Four upright louvers sweep a cooler's air from side to side, 30 degrees each way, six times a minute. Please design the inner one, of which each cooler has two (60,000 a year).

Measure from the pivot axis at mid-height. Bearing plates 3 mm thick have their inner faces 209 mm above and below, each with a 5.3 mm notch. The driver is an acetal bar 3 mm thick and 12 mm wide, centred 130 mm above the datum. It has a 5.3 mm hole 18 mm behind the axis, and it is put on from below. Other louvers hold the bar up.

Other blades pass 25 mm in front of the axis, and a finger guard stands 31 mm behind it. The next upright louvers are 100 mm away. If someone holds the blade, the driver pushes with 44 N in mid-travel and 88 N at 26 degrees, and harder still close to the end. The air is always damp, and the louver is hardly seen.

Damp air and slow rubbing against an acetal bar suit polypropylene, and nobody sees the surface. It is injection-moulded in one piece with its pins.

The blade is 42 mm wide, 18 mm in front of the axis and 24 mm behind, which keeps it clear of the blades ahead and the guard. It is 3 mm thick. At 416.4 mm it leaves 0.8 mm at each end for the uneven shrinkage of so long a moulding.

The crank pin points down into an 11 mm cut-out in the rear edge. It is 6 mm long, with 5 mm free below its tip, so the 3 mm driver slips on from below and then sits 0.3 mm under the blade's shoulder. With the blade held at 26 degrees, 88 N acts 1.8 mm from the pin's root: 88 x 1.8 / 12.3 = 13 MPa in a 5 mm pin, which PP bears. A blade held closer to the end of its travel needs a test.

The part in FreeCAD (millimetres):

```python
"""Long swing louver, modelled lying down: x runs up the pivot axis from mid-height, y to the front."""

import math

import FreeCAD as App
import Part
from FreeCAD import Vector

PLAY = 0.3
SHROUD_R = 211
BLADE_FRONT, BLADE_REAR, BLADE_T, PIN, CRANK, LUG_W, LUG_T = 18, 24, 3, 5, 18, 14, 3
END_PLAY = 0.8
SWING_SEATS = [(round(math.sqrt((SHROUD_R + 2) ** 2 - (x - LUG_W / 2) ** 2)), x) for x in (50, 150)]  # half length, offset
LINK_T = 3
SWING_Y = 130

half = SWING_SEATS[0][0]
side = -1
crank_x = SWING_Y
notch_x = crank_x - side * (LINK_T / 2 + PLAY)
notch_length = 2 * LINK_T + 5

blade_end = half - END_PLAY
r = BLADE_T / 2
rear_bottom = Vector(-blade_end, -BLADE_REAR + r, -r)
front_bottom = Vector(-blade_end, BLADE_FRONT - r, -r)
front_top = Vector(-blade_end, BLADE_FRONT - r, r)
rear_top = Vector(-blade_end, -BLADE_REAR + r, r)
profile = Part.Wire([
    Part.LineSegment(rear_bottom, front_bottom).toShape(),
    Part.Arc(front_bottom, Vector(-blade_end, BLADE_FRONT, 0), front_top).toShape(),
    Part.LineSegment(front_top, rear_top).toShape(),
    Part.Arc(rear_top, Vector(-blade_end, -BLADE_REAR, 0), rear_bottom).toShape(),
])
blade = Part.Face(profile).extrude(Vector(2 * blade_end, 0, 0))

for x in (-half, half):
    pin = Part.makeCylinder(PIN / 2, 3 * LUG_T, Vector(x - 3 * LUG_T / 2, 0, 0), Vector(1, 0, 0))
    blade = blade.fuse(pin)

notch = Part.makeBox(
    notch_length, CRANK, 2 * BLADE_T,
    Vector(min(notch_x, notch_x + side * notch_length), -1.5 * CRANK, -BLADE_T),
)
crank_pin = Part.makeCylinder(
    PIN / 2, 4 + LINK_T + 3, Vector(notch_x - side * 4, -CRANK, 0), Vector(side, 0, 0)
)
blade = blade.cut(notch).fuse(crank_pin)

result = blade
Part.show(result)
```
